A rubber wiper at each end of a linear carriage needs a stiff core, which also anchors two ball-retaining wires. Positions: x from the centre, z from the bed.

- The rubber is moulded on and wipes a channel 40 wide with its floor at z 6.5, and a screw 12 across at z 23. Its lips need at least 1 mm of free rubber.
- Core and rubber together are 1.5 thick.
- The end cap behind it reaches z 32. It has 2 mm locating pegs at x ±11.5, z 16.5, and M3 screws at x ±15, z 20.5.
- A grease port, 7.6 across, stands through it at x 11.3, z 28.
- Wire ends, 0.6 thick, hook in at x ±17.2, z 14.
- Grease, dust, some moisture.
- 3,000 a year.

It is a flat part with many small openings and no bends, so it is laser cut from 0.6 mm sheet. That leaves 0.9 mm of the thickness for rubber. Stainless steel needs no coating on its cut edges.

The plate is 37 mm wide and starts at z 8, so 1.5 mm of rubber stands free toward the walls and floor. The 15.2 mm bore leaves 1.6 mm round the screw.

Holes of 2.1 mm fit the pegs closely and centre the wiper on the screw, while the M3 holes are 3.4 and only clamp. The wire holes are 0.8, large enough to hook into by hand.

The grease port gets a notch 8.2 wide, open at the top: a closed hole would leave no steel above it. The narrowest web, between notch and bore, is about 0.7 mm. That is enough because the plate lies flat against the cap.

The model, in CadQuery:

```python
"""Seal plate, drawn lying flat: x from the centre, y up from the bed (the z of the positions above), z through the thickness from the cap's face."""

import cadquery as cq

M3 = 3
CLEAR = {M3: 3.4}
EDGE = 0.5
CHANNEL_W, FLOOR = 40, 6.5
TRACK_Z = 14
WIRE_HOOK_X = 17.2
WIRE_HOLE = 0.8
AXIS_Z = 23
CAP_TOP = 32
CAP_SCREW_X = 15
CAP_SCREW_Z = 20.5
PORT_X = 11.3
PORT_Z = 28
PORT_NOTCH = 8.2
PEG_D, PEG_X, PEG_Z, PEG_PLAY = 2, 11.5, 16.5, 0.1  # they centre the seal on the screw
SEAL_RIM = 1.5
SEAL_PLATE_T, SEAL_PLATE_BORE, SEAL_PLATE_R = 0.6, 15.2, 1
SIDES = (-1, 1)
PEGS = [(s * PEG_X, PEG_Z) for s in SIDES]
CAP_SCREWS = [(s * CAP_SCREW_X, CAP_SCREW_Z) for s in SIDES]

foot, top = FLOOR + SEAL_RIM, CAP_TOP - EDGE

plate = (
    cq.Workplane("XY", origin=(0, (foot + top) / 2, 0))
    .rect(CHANNEL_W - 2 * SEAL_RIM, top - foot)
    .extrude(SEAL_PLATE_T)
    .edges("|Z")
    .fillet(SEAL_PLATE_R)
    .faces(">Z")
    .workplane(origin=(0, 0, 0))
    .pushPoints([(0, AXIS_Z)])
    .hole(SEAL_PLATE_BORE)
    .pushPoints(CAP_SCREWS)
    .hole(CLEAR[M3])
    .pushPoints([(s * WIRE_HOOK_X, TRACK_Z) for s in SIDES])
    .hole(WIRE_HOLE)
    .pushPoints(PEGS)
    .hole(PEG_D + PEG_PLAY)
    .pushPoints([(PORT_X, PORT_Z + PORT_NOTCH / 2)])
    .slot2D(2 * PORT_NOTCH, PORT_NOTCH, 90)
    .cutBlind(-SEAL_PLATE_T)
)

result = plate
```
